A 550 kg switchgear cabinet leaves the works standing on loose blocks, one near each corner. They come out when it is anchored on site.

- Hold the cabinet's foot 100 mm above the floor.
- The foot is a flat frame of 50 mm wide steel legs. At the worst-placed corner it covers only about 900 mm² of the block's top.
- On an uneven floor two blocks may carry the whole cabinet, 2,700 N each.
- A block must not tip when the cabinet is nudged sideways.
- It may stand out past the frame, and needs no fastening.
- It is used once, then thrown away.
- 1,600 are needed a year.

A block that is used once should cost one or two saw cuts, so it is a plain piece of planed pine without holes or chamfers.

The height of 100 mm is the lift that the brief asks for. In plan the block is 92 x 100 mm, nearly as wide as it is tall. With the load over its middle, a sideways push must reach 46/100 of that load before the block tips over its narrower side. Where the load lies nearer an edge, less is enough.

At the worst corner the steel presses with 2,700/900 = 3 MPa. That may dent the top, which does no harm here. Pine also spares the paint under the frame, where a steel or concrete block would scratch it.

CAD program (CadQuery, mm):

```python
"""Timber block."""

import cadquery as cq

BLOCK = (92, 100, 100)

result = cq.Workplane("XY").box(*BLOCK, centered=(True, True, False))
```
